Sixteen of these a year steady the warm end of a spacecraft's fuel lines. Each line has a laminate jacket, turned to 31.6 mm for its first 35 mm. Four thin stainless conduits of 5 mm run beside it, parallel to its axis on a 20 mm radius and 90° apart. Taking the jacket's end as datum, the conduits are plain up to about 40 mm; beyond that they are convoluted and 7.4 mm across. The part must hold the conduits in place beside the jacket and connect them electrically to each other. It works in vacuum near room temperature and carries no other set load.

The sleeve has to grip five tubes at once without straining the thin conduits. I make it of stainless steel 316, so that it expands with them, and bond everything with silver-filled epoxy, which also earths the conduits. It is turned from hollow bar, drilled and brass plated.

The bore is 31.8 mm, which leaves 0.1 mm of glue round the jacket. Four 5.1 mm holes run right through for the conduits. Between bore and holes there is 1.55 mm of metal; the 50 mm outside diameter leaves 2.45 mm beyond them.

A length of 35 mm uses the whole turned end of the jacket and stops short of the convolutions, so the conduits can still flex where they are made to. Small chamfers at both ends help the sleeve over the jacket.

CAD program (CadQuery, mm):

```python
"""Root sleeve."""

from math import radians, sin
import cadquery as cq

BOND = 0.2
SLEEVE_D, SLEEVE_L = 50, 35
JACKET_END_D = 31.6
SLIP = 0.1  # play of a conduit in its seat
CONDUIT_R = 20
CONDUIT_D = 5
CONDUIT_XY = CONDUIT_R * sin(radians(45))
LEAD_WAYS = [(CONDUIT_XY, CONDUIT_XY), (CONDUIT_XY, -CONDUIT_XY)]  # for the sensors' leads
DRAIN_WAYS = [(-x, y) for x, y in LEAD_WAYS]

sleeve = (
    cq.Workplane("XY")
    .circle(SLEEVE_D / 2)
    .circle((JACKET_END_D + BOND) / 2)
    .extrude(SLEEVE_L)
    .edges("%CIRCLE").edges(cq.selectors.RadiusNthSelector(-1)).chamfer(0.5)
    .edges("%CIRCLE").edges(cq.selectors.RadiusNthSelector(0)).chamfer(0.3)
    .faces(">Z").workplane(origin=(0, 0, 0))
    .pushPoints(LEAD_WAYS + DRAIN_WAYS)
    .hole(CONDUIT_D + SLIP)
)

result = sleeve
```
